A pouch cell of 5 g stands upright in the spinning core of a flying ball, and something has to keep it from jumping when the ball is dropped from 1.5 m.

Take the cell's upper end as datum. It is a taped circuit board, 5 x 13 mm, with slightly rounded edges; leads come out at one side. The plastic roof that closes over it lies 1.45 mm above, falling to about 1.2 mm toward the outside. Nothing hard may press on the tape. The piece must stay in place on the cell while the roof is put on by hand. Each ball takes one, so 300,000 a year.

The gap isn't even and the cell mustn't be pressed hard, so I fill it with foam and not with a moulded rib. The pad is 2 mm thick. Under the roof it is squeezed to between 1.45 and about 1.2 mm, a quarter to two fifths of its thickness, so it touches everywhere and still has some travel left in a fall.

At 4.5 x 10 mm it stays within the taped end and clear of the leads. The corners are rounded to 1 mm so that they don't lift when handled. It is die cut from self-adhesive foam tape and stuck on the cell before the cell goes in, which keeps it in place while the roof closes.

The part in build123d (millimetres):

```python
"""Cell top pad."""

from build123d import *

TOP_PAD_SIZE = (4.5, 10, 2)
PAD_CORNER = 1
size = TOP_PAD_SIZE

with BuildPart() as pad:
    with BuildSketch():
        RectangleRounded(*size[:2], PAD_CORNER)
    extrude(amount=size[2])

result = pad.part
```
